A frame of 10 mm rod stands on a bioreactor's tower, and one of these feet holds each of its two ends upright; 600 are needed a year. Measured from the rod's axis on the flat tower top, the top has two 4.5 mm holes 12 mm outboard, 5 mm ahead of and 5 mm behind the axis, through which M4 screws rise 8 mm, and the tower's edge lies 24 mm outboard. The frame is lowered in from above once the feet are in place and must come out again; it can carry a touch screen that is pushed backward with 10 N, 440 mm above the tower, and everything is wiped with ethanol.

A push near the screen's side falls almost wholly on one rod and tips it with up to 10 x 0.44 = 4.4 N m. The rod therefore stands in a 10.2 mm hole through the full 28 mm height of the foot, with its end on the tower. The 0.2 mm of play lets the frame lean 0.2 / 28 x 440 = 3 mm; half the depth would double that. An M4 set screw, 20 mm up, takes out the play and keeps the rod from lifting.

The foot is a piece of 25 x 20 mm aluminium 6063-T6 bar, sawn, drilled, tapped and anodised. Its two upright M4 threads lie beside the rod, so the rod's hole can run right through. They are 10 mm deep for 8 mm of screw. If the front screw alone resisted tipping about the rear edge, 15 mm away, it would carry 4,400 / 15 = 293 N, which is little for an M4.

These threads lie evenly ahead of and behind the rod's axis, so the same piece, given half a turn, fits the other end.

The part in build123d (millimetres):

```python
"""Frame shoe."""

from build123d import *

HOOP_D = 10
SHOE, SHOE_OFF, SHOE_SCREWS, SHOE_SET_Z = (25, 20, 28), 5.5, [(12, -5), (12, 5)], 20
UP, DOWN, CUT = (Align.CENTER, Align.CENTER, Align.MIN), (Align.CENTER, Align.CENTER, Align.MAX), Mode.SUBTRACT
REAR = Rot(90, 0, 0) * Rot(0, 180, 0)
OVER = Rot(180, 0, 0)


def section(*points):
    """Half section of a round piece, as (radius, height) or (radius, height, corner radius)."""
    face = Face(Wire.make_polygon([(p[0], 0, p[1]) for p in points]))
    for r, z, corner in (p for p in points if len(p) == 3):
        face = face.fillet_2d(corner, [face.vertices().sort_by_distance((r, 0, z))[0]])
    return face


def holes(d, depth, *places):
    with Locations(*places):
        Cylinder(d / 2, depth, align=DOWN, mode=CUT)


def blind(d, pitch, depth, *places):
    """Tapped blind holes, drilled three pitches deeper."""
    core, floor = (d - pitch) / 2, -depth - 3 * pitch
    hole = section((0, 0), (d / 2, 0), (d / 2, -depth), (core, -depth), (core, floor), (0, floor - 0.6 * core))
    with Locations(*places):
        add(Solid.revolve(hole, 360, Axis.Z), mode=CUT)


with BuildPart() as shoe:
    with Locations((SHOE_OFF, 0)):
        Box(*SHOE, align=UP)
    holes(HOOP_D + 0.2, SHOE[2], (0, 0, SHOE[2]))
    blind(4, 0.7, 10, *[Pos(x, y) * OVER for x, y in SHOE_SCREWS])
    holes(4, SHOE[1] / 2, Pos(0, SHOE[1] / 2, SHOE_SET_Z) * REAR)

result = shoe.part
```
